- Turns two opposed racks' travel into a quarter turn of a valve. Heights in mm from the racks' mid-plane.
- Racks: module 2, 20°, reference lines 14.6 from the axis, within ±15; 22 of travel must give 90°.
- Shut, as drawn: racks at y = ±14.6, each with a tooth at x = 0; top slot along y; the stop cam's square off centre towards +x and +y.
- Goes in from below through a 35 bore that ends at −54.5. There it runs on a split band 1.6 x 4 and seals with a 2 mm O-ring.
- Above: bush bore 20.05 from 35.8 to 47.7, then a 20.2 hole with a 2 mm O-ring; circlip DIN 471 over washers at 57.
- Carries a stop cam from 21.5 to 35.5; its hole is 24 round, cut by a 21.8 square set 0.3 off centre both ways.
- Drives a 16.9 square, 16 long, from −51.5 up, in steps of 45°.
- Top to VDI/VDE 3845 at 74.5: flats, 4 mm slot, M6.
- Torque to 93 N m if jammed; 3,000 a year.

A travel of 22 mm in 90° means a pitch radius of 14 mm, so module 2 gives 14 teeth. They are shifted outwards by 0.6 mm to suit the racks and to avoid undercut roots. Over the tips the gear is 33.2 mm, so it passes the 35 mm bore.

The piece is turned from C45, hobbed, broached and nickel-plated against damp. The shaft above and below the teeth is 23.9 mm, less than the root circle, so the hob runs out freely. There 93 N m gives 16T/πd³ = 35 MPa.

The lower journal is 34.6 mm, so the band carries the load and not the steel. The upper one is 19.95 mm. Both seal grooves squeeze their rings by 20%.

The socket is two 17 mm squares turned by 45°, 16.5 mm deep. An 18.5 mm pilot hole goes 1.5 mm deeper. That leaves 400 mm³ under the broach, too little for all its chips: it cuts 70 mm² x 16.5 mm = 1,150 mm³ of steel. So it is drawn out at 10 and at 14.5 mm and the chips are cleared; each cut then has room for about three times the steel it removes. Flats 21.7 mm across, off centre, let the cam on in one position only.

CAD program (CadQuery, mm):

```python
"""Pinion."""

from math import acos, cos, pi, radians, sin, tan
import cadquery as cq

PITCH = {3: 0.5, 5: 0.8, 6: 1, 8: 1.25, 9.73: 0.907, 13.16: 1.337}
CORE = {3: 2.5, 5: 4.2, 6: 5, 8: 6.8, 9.73: 8.8, 13.16: 11.8}
RUN_OUT = 2  # pitches of core hole under a thread
PLAY = 0.1  # comes off the shaft
RECESS_D = 35
RECESS_H = 3
DRIVE_SQUARE = 17
SOCKET_DEPTH = 16.5
TOP = 54.5
MODULE, TEETH, SHIFT, BACKLASH, FACE = 2, 14, 0.3, 0.1, 30
PITCH_R = MODULE * TEETH / 2
RACK_LINE = PITCH_R + SHIFT * MODULE
BAND_W = 4
BAND_T = 1.6
LOWER_D, LOWER_TOP, WAIST_D, UPPER_D, PINION_END = RECESS_D, -31, 24, 20, RECESS_H - TOP
LOWER_BAND_Z = -44
LOWER_SEAL_Z = -48.8
LOWER_GROOVE = (31.8, 2.7)
UPPER_SEAL_Z = 51.5
UPPER_GROOVE = (17, 2.7)
SOCKET_PILOT = (18.5, SOCKET_DEPTH + 1.5)
CAM_Z = 21.5
CAM_T = 14
CAM_FLATS, CAM_OFFSET = 21.8, (0.3, 0.3)
LOWER_R, UPPER_R, UPPER_Z = LOWER_D / 2 - 0.2, (UPPER_D - PLAY / 2) / 2, CAM_Z + CAM_T - 0.2  # the pinion's journals
WASHER_SEAT, WASHER_T = (29, 0.5), 2  # spot face in the housing's top (across, deep) and the thrust washer on it
CLIP_Z, CLIP_GROOVE = TOP - WASHER_SEAT[1] + WASHER_T + 1, (19, 1.3)  # DIN 471 for a shaft of 20
SHAFT_TOP, SHAFT_D, SHAFT_Z, SHAFT_FLATS, FLATS_H, SHAFT_SLOT, SHAFT_THREAD = TOP + 20, 14, 60.5, 10, 8, 4, 16  # VDI/VDE 3845


def turned(*outline):
    """A solid of revolution about z, from (radius, z) corners."""
    return cq.Workplane("XZ").polyline(outline).close().revolve(360, (0, 0), (0, 1))


def groove(z, root, width):
    return (
        cq.Workplane("XY", origin=(0, 0, z - width / 2))
        .circle(root / 2 + 6)
        .circle(root / 2)
        .extrude(width)
    )


def bore(z, d, depth):
    """A round hole on the axis; a negative depth goes down."""
    return cq.Workplane("XY", origin=(0, 0, z)).circle(d / 2).extrude(depth)


def band_groove(d):
    return d - PLAY - 2 * BAND_T, BAND_W + 0.2


def polar(r, a):
    return r * cos(a), r * sin(a)


def pinion_outline():
    angle = radians(20)
    base, root, tip = PITCH_R * cos(angle), RACK_LINE - 1.25 * MODULE, RACK_LINE + MODULE
    at_base = (pi * MODULE / 2 + 2 * SHIFT * MODULE * tan(angle) - BACKLASH) / (2 * PITCH_R) + tan(angle) - angle
    radii = [base + (tip - base) * (k / 5) ** 2 for k in range(6)]
    turns = [at_base - tan(acos(base / r)) + acos(base / r) for r in radii]
    step = 2 * pi / TEETH
    wheel = cq.Workplane("XY").moveTo(*polar(root, -at_base))
    for k in range(TEETH):
        middle = k * step
        rising = [polar(r, middle - a) for r, a in zip(radii, turns)]
        falling = [polar(r, middle + a) for r, a in zip(radii, turns)][::-1]
        wheel = (
            wheel.lineTo(*rising[0])
            .spline(rising[1:], includeCurrent=True)
            .threePointArc(polar(tip, middle), falling[0])
            .spline(falling[1:], includeCurrent=True)
            .lineTo(*polar(root, middle + at_base))
            .threePointArc(polar(root, middle + step / 2), polar(root, middle + step - at_base))
        )
    return wheel.close()


waist = (WAIST_D - PLAY) / 2
pinion = turned(
    (0, PINION_END), (LOWER_R, PINION_END), (LOWER_R, LOWER_TOP - 1), (RACK_LINE + MODULE, LOWER_TOP), (waist, LOWER_TOP),
    (waist, UPPER_Z), (UPPER_R, UPPER_Z), (UPPER_R, SHAFT_Z - 0.5), (UPPER_R - 0.5, SHAFT_Z),
    (SHAFT_D / 2, SHAFT_Z), (SHAFT_D / 2, SHAFT_TOP), (0, SHAFT_TOP),
)
pinion = pinion.union(pinion_outline().extrude(FACE / 2, both=True))
pinion = (
    pinion.cut(groove(LOWER_BAND_Z, *band_groove(LOWER_D)))
    .cut(groove(LOWER_SEAL_Z, *LOWER_GROOVE))
    .cut(groove(UPPER_SEAL_Z, *UPPER_GROOVE))
    .cut(groove(CLIP_Z + CLIP_GROOVE[1] / 2 - PLAY, *CLIP_GROOVE))
)

# four flats for the stop cam, off centre
cam_cut = (
    cq.Workplane("XY", origin=(*CAM_OFFSET, CAM_Z))
    .rect(40, 40)
    .rect(CAM_FLATS - PLAY, CAM_FLATS - PLAY)
    .extrude(CAM_T)
)
pinion = pinion.cut(cam_cut)

# shaft end: two flats, slot and thread
shaft_flats = (
    cq.Workplane("XY", origin=(0, 0, SHAFT_TOP - FLATS_H))
    .pushPoints([(0, SHAFT_FLATS / 2 + 5), (0, -SHAFT_FLATS / 2 - 5)])
    .rect(30, 10)
    .extrude(FLATS_H)
)
slot = cq.Workplane("XY", origin=(0, 0, SHAFT_TOP)).box(SHAFT_SLOT, SHAFT_D, 2 * SHAFT_SLOT)
pinion = (
    pinion.cut(shaft_flats)
    .cut(slot)
    .cut(bore(SHAFT_TOP, 6, -SHAFT_THREAD))
    .cut(bore(SHAFT_TOP, CORE[6], -(SHAFT_THREAD + RUN_OUT * PITCH[6])))
)

# double square
square = (
    cq.Workplane("XY", origin=(0, 0, PINION_END))
    .rect(DRIVE_SQUARE, DRIVE_SQUARE)
    .extrude(SOCKET_DEPTH)
)
socket = square.union(square.rotate((0, 0, 0), (0, 0, 1), 45))
pinion = pinion.cut(bore(PINION_END, *SOCKET_PILOT)).cut(socket)

result = pinion
```
